To keep a thick hose clear of a robot's elbow, an arm reaches out sideways and up from a rail and holds the hose's end clamp. With the point on its foot midway between the screws as datum, two M8 screws come through the rail and a 5 mm bracket that lies between rail and foot; they are 20 mm apart, level, and stand 15 mm out. They pass at mid-height of the rail, which is 40 mm high with 8 mm corners. The clamp's two M5 screws are centred 209 mm out, 136 mm up and 8 mm to the rear, on a seat that leans 25° to the rear; they reach 11 mm in and are 18 mm apart, on a line 12° off the arm's own, the inner one further forward. Besides the hose, someone will sooner or later hang on the end with 200 N. It rides on the moving arm in coolant mist; 1,000 a year.

The seat's odd angle and the rise of the arm would take several bends and a weld in sheet metal. A casting takes them for nothing, and one milling cut sets the angle. Because it rides on the moving arm, I make it in A356.

It is flat, so it lies in the sand with its parting along the middle and needs no core. The sides taper 2° from there. Pockets from both faces leave a 10 mm web inside a rim up to 40 mm wide, which puts the metal where bending needs it.

A pull of 200 N at 209 mm is 42 N m at the foot. The foot reaches 20 mm below the screws, but the rail behind the bracket is flat for only 12 mm below them, so they share about 3.5 kN, which 15 mm of M8 thread in aluminium holds easily. The foot and the clamp's seat are cast with stock and milled; everything else stays as cast, tumbled and painted.

CAD program (build123d, mm):

```python
"""Outrigger. x runs out from the foot, y up and z to the rear; the origin is on the foot's milled face, midway between its two screws."""

import functools
import math
from typing import NamedTuple
from build123d import *

X, Y, Z = Vector(1, 0, 0), Vector(0, 1, 0), Vector(0, 0, 1)
PITCH = {3: 0.5, 4: 0.7, 5: 0.8, 6: 1, 8: 1.25, 10: 1.5, 12: 1.75, 16: 2}  # ISO 261
CLEAR = {3: 3.4, 4: 4.5, 5: 5.5, 6: 6.6, 8: 9, 10: 11, 12: 13.5, 16: 17.5}  # ISO 273
LEAD_IN = 0.5


def on(origin, normal, across=None):
    """A face to work on, with its normal pointing out of the metal."""
    return Plane(origin, x_dir=across or (Y if abs(normal.X) > 0.99 else X), z_dir=normal)


def polar(radius, angle, centre=(0, 0)):
    return (centre[0] + radius * math.cos(math.radians(angle)), centre[1] + radius * math.sin(math.radians(angle)))


def ring(circle, count, start=0.0, centre=(0, 0)):
    return [polar(circle / 2, start + 360 * k / count, centre) for k in range(count)]


class Holes(NamedTuple):
    """A pattern of holes. kind: "plain", "blind", "reamed", "tapped" (blind), "tapped through" or "notch" (countersunk, for a gauge's feeler); sunk: a counterbore's diameter and depth."""

    face: Plane
    points: list
    d: float
    depth: float
    kind: str = "plain"
    sunk: tuple = None
    fine: float = None

    @property
    def pitch(self):
        return self.fine or PITCH.get(self.d, 0)

    @property
    def drill(self):
        return round(self.d - self.pitch + 0.001, 1) if "tapped" in self.kind else self.d

    @property
    def drill_depth(self):
        return self.depth + 3 * self.pitch * (self.kind == "tapped")


NOTCH = 5
RAIL_TOP = 338
HOLDER_FEET = 9
RAIL_WIDTH = 60
RAIL_HEIGHT = 40
OUTRIGGER_X = 200
RAIL_Z = RAIL_TOP - RAIL_HEIGHT / 2
RAIL_CROSS_HOLES = Holes(on((OUTRIGGER_X, RAIL_WIDTH / 2, RAIL_Z), Y), [(-10, 0), (10, 0)], CLEAR[8], RAIL_WIDTH)
OUTRIGGER_TOP, OUTRIGGER_HALF, OUTRIGGER_WEB, OUTRIGGER_STOCK, OUTRIGGER_YAW, OUTRIGGER_TILT = 140, 20, 10, 3, 78, 25
OUTRIGGER = [(-OUTRIGGER_STOCK, -20), (28, -20), (90, 92), (234, 96), (234, OUTRIGGER_TOP + 10), (186, OUTRIGGER_TOP + 10), (58, 138), (-OUTRIGGER_STOCK, 30)]
OUTRIGGER_POCKET = [(33, 8), (85, 100), (176, 103), (176, 125), (60, 125), (17, 48)]
OUTRIGGER_FOOT_TAPS = Holes(on((0, 0, 0), -X, Z), RAIL_CROSS_HOLES.points, 8, 17, "tapped")
OUTRIGGER_CLAMP_TAPS = Holes(on((209, *polar(9, OUTRIGGER_TILT + 90, (OUTRIGGER_TOP, 0))), Vector(0, *polar(1, OUTRIGGER_TILT))), ring(2 * HOLDER_FEET, 2, OUTRIGGER_YAW + 90), 5, 13, "tapped")


def polygon(points, plane=Plane.XY):
    return Face(Wire.make_polygon([plane.from_local_coords(p) for p in points]))


def spots(holes, rise=0.0):
    return [holes.face.location * Pos(*point, rise) for point in holes.points]


def hole_shape(holes):
    profile = [(0, 0), (holes.sunk[0] / 2, 0), (holes.sunk[0] / 2, -holes.sunk[1]), (holes.d / 2, -holes.sunk[1])] if holes.sunk else [(0, 0), (holes.d / 2, 0)]
    if holes.kind == "notch":
        profile = [(0, LEAD_IN), (NOTCH / 2 + LEAD_IN, LEAD_IN), (holes.d / 2, (holes.d - NOTCH) / 2)]
    profile.append((holes.d / 2, -holes.depth))
    if holes.kind == "tapped":
        profile += [(holes.drill / 2, -holes.depth), (holes.drill / 2, -holes.drill_depth)]
    if holes.kind == "reamed":
        profile += [(holes.d / 2 - 0.04, -holes.depth), (holes.d / 2 - 0.04, -holes.depth - 1)]
    return Solid.revolve(polygon([(r, 0, h) for r, h in [*profile, (0, profile[-1][1])]]), 360, Axis.Z)


def drill(*patterns):
    add([hole_shape(holes).moved(at) for holes in patterns for at in spots(holes)], mode=Mode.SUBTRACT)


@functools.cache
def outrigger_skin():
    with BuildPart() as skin:
        with BuildSketch() as outline:
            Polygon(*OUTRIGGER, align=None)
            fillet(outline.vertices().filter_by_position(Axis.X, 1, 180), 24)
            fillet([outline.vertices().sort_by_distance(OUTRIGGER[3])[0]], 16)
        extrude(amount=OUTRIGGER_HALF, taper=2)
        fillet(skin.faces().sort_by(Axis.Z)[-1].edges(), 3)
        with BuildSketch(Plane.XY.offset(OUTRIGGER_HALF)) as pocket:
            Polygon(*OUTRIGGER_POCKET, align=None)
            fillet(pocket.vertices(), 8)
        extrude(amount=OUTRIGGER_WEB / 2 - OUTRIGGER_HALF, taper=5, mode=Mode.SUBTRACT)
        fillet(skin.faces().filter_by(Plane.XY).sort_by(Axis.Z)[1].edges(), 3)
        mirror(about=Plane.XY)
    return skin.part


with BuildPart() as outrigger:
    add(outrigger_skin())
    for taps in (OUTRIGGER_FOOT_TAPS, OUTRIGGER_CLAMP_TAPS):
        split(bisect_by=taps.face, keep=Keep.BOTTOM)
        drill(taps)

result = outrigger.part
```
